We need the drive-end carrier of a small servo motor: it bolts the motor to the machine and holds the main bearing and the shaft seal. All depths run rearward from the mounting face, on the shaft axis.

Machine: 55 mm square pad, 40 mm recess 3 deep, M5 screws on a 63 mm circle at 45°.
Housing: joint face at depth 7, bore 42 mm for the first 11 mm, then 44, M3 threads at (±12.5, ±21.3), a 2 mm pin standing out 2.5 at (21.3, −12.5).
Bearing: 12 × 32 × 10, front face at depth 7.5, inner ring 18.4 across, held from behind by a 32 × 1.2 bore circlip.
Shaft circlip: 18.1 mm across, fitted from the front against the bearing.
Seal: 22 mm outside, 7 wide, from 1 before the face to depth 6.
The coil heads' insulation begins at depth 22.7.

The bearing brings 310 N across the axis and 73 N along it. IP64, 100 °C, 1,500 a year.

Pilot, seal seat, bearing seat and spigot must share one axis, so this is a turned part. It is sawn from square aluminium bar, which already gives the 55 mm sides.

The pilot stands 2.5 mm high, short of the recess floor. A web 1.5 mm thick parts seal from bearing and is the bearing's front stop. Its 20 mm opening clears the inner ring and lets the 18.1 mm shaft circlip through.

Behind the joint a 38 mm hub carries the bearing with 3 mm of wall and ends at depth 20.5, clear of the coils. A groove behind the seat takes the bore circlip. The outer ring has 0.02 mm play for a retaining compound.

The spigot's O-ring groove leaves 0.8 mm for a 1 mm cord, a fifth of squeeze. The M3 heads are sunk 3.3 mm, so that they stay below the mounting face.

The part in CadQuery (millimetres):

```python
"""Front flange.

The mounting face is z = 0 and Z points forward, to the machine, so the depths are negative here.
Seen from the machine, X points right and Y up.
"""

import math
import cadquery as cq

SPIGOT_PLAY = 0.03  # comes off the spigot's diameter
LEAD_IN = 0.5
POINT_ANGLE = 140  # of the drills
GROOVE_W = 1.4
GROOVE_DEEP = 0.8
GROOVE_FROM = 1.4  # from the joint face to a spigot's groove
CLEAR = {2.5: 2.9, 3: 3.4}
COUNTERBORE = {2.5: 5, 3: 6}
FRONT_DOWEL_AT = (21.3, -12.5)
DOWEL_HOLE_D = 2.1
DOWEL_HOLE_DEEP = 3.5
FLANGE_W, FLANGE_T, FLANGE_CORNER_D = 55, 7, 74
PILOT_D = 40
PILOT_H = 2.5
MOUNT_CIRCLE, MOUNT_D = 63, 5.5
FLANGE_SCREW_AT, FLANGE_SINK = (12.5, 21.3), 3.3  # M3 x 10
SPIGOT_L = 5
HUB_D, HUB_L = 38, 13.5  # from the flange's back
SEAL_D = 22
SEAL_FLOOR = 6
WEB_D, WEB_T = 20, 1.5  # between seal and bearing
FRONT_D = 32
FRONT_W = 10
SEAT_PLAY = 0.02  # on the diameter, round the bearing's outer ring, which is bonded in
BORE_CLIP_GROOVE = 33.7
BORE_CLIP_SLOT = 1.3
FRONT_BORE = 42
X_FRONT = -SEAL_FLOOR - WEB_T  # the front bearing's front face


def four(spot):
    """A place and its three mirror images."""
    return [(i * spot[0], j * spot[1]) for i, j in ((1, 1), (-1, 1), (-1, -1), (1, -1))]


def point_of(d):
    """Length of a drill's point."""
    return d / 2 / math.tan(math.radians(POINT_ANGLE / 2))


def half_section(*corners):
    """Half the section of a round piece, from its corners (radius, z)."""
    return cq.Workplane("XZ").polyline(corners).close()


def blind_hole(d, deep):
    """A drilled hole from z = 0 downward."""
    return half_section((0, 0), (0, -deep - point_of(d)), (d / 2, -deep), (d / 2, 0)).revolve()


def spigot(bore, length, face, way):
    """Corners of a spigot with its O-ring groove and lead-in, from the joint face outward."""
    r, floor = (bore - SPIGOT_PLAY) / 2, bore / 2 - GROOVE_DEEP
    steps = [(r, 0), (r, GROOVE_FROM), (floor, GROOVE_FROM), (floor, GROOVE_FROM + GROOVE_W), (r, GROOVE_FROM + GROOVE_W), (r, length - LEAD_IN), (r - LEAD_IN, length)]
    return [(radius, face + way * z) for radius, z in steps]


end, seat, bore, c = -FLANGE_T - HUB_L, X_FRONT - FRONT_W, (FRONT_D + SEAT_PLAY) / 2, LEAD_IN

pilot = half_section((0, PILOT_H), (PILOT_D / 2 - c, PILOT_H), (PILOT_D / 2, PILOT_H - c), (PILOT_D / 2, 0), (0, 0)).revolve()

# spigot and bearing hub
hub = half_section(
    (0, -FLANGE_T), *spigot(FRONT_BORE, SPIGOT_L, -FLANGE_T, -1),
    (HUB_D / 2, -FLANGE_T - SPIGOT_L), (HUB_D / 2, end + c), (HUB_D / 2 - c, end), (0, end),
).revolve()

# seal seat, web, bearing seat and circlip groove
inside = half_section(
    (0, PILOT_H), (SEAL_D / 2 + c, PILOT_H), (SEAL_D / 2, PILOT_H - c), (SEAL_D / 2, -SEAL_FLOOR),
    (WEB_D / 2, -SEAL_FLOOR), (WEB_D / 2, X_FRONT), (bore, X_FRONT),
    (bore, seat), (BORE_CLIP_GROOVE / 2, seat), (BORE_CLIP_GROOVE / 2, seat - BORE_CLIP_SLOT), (bore, seat - BORE_CLIP_SLOT),
    (bore, end + c), (bore + c, end), (0, end),
).revolve()

dowel_hole = (
    blind_hole(DOWEL_HOLE_D, DOWEL_HOLE_DEEP)
    .rotate((0, 0, 0), (1, 0, 0), 180)
    .translate((*FRONT_DOWEL_AT, -FLANGE_T))
)

flange = (
    cq.Workplane("XY")
    .rect(FLANGE_W, FLANGE_W)
    .extrude(-FLANGE_T)
    .intersect(cq.Workplane("XY").circle(FLANGE_CORNER_D / 2).extrude(-FLANGE_T))
    .union(pilot)
    .union(hub)
    .cut(inside)
    .copyWorkplane(cq.Workplane("XY"))
    .polarArray(MOUNT_CIRCLE / 2, 45, 360, 4)
    .hole(MOUNT_D)
    .copyWorkplane(cq.Workplane("XY"))
    .pushPoints(four(FLANGE_SCREW_AT))
    .cboreHole(CLEAR[3], COUNTERBORE[3], FLANGE_SINK)
    .cut(dowel_hole)
)

result = flange
```
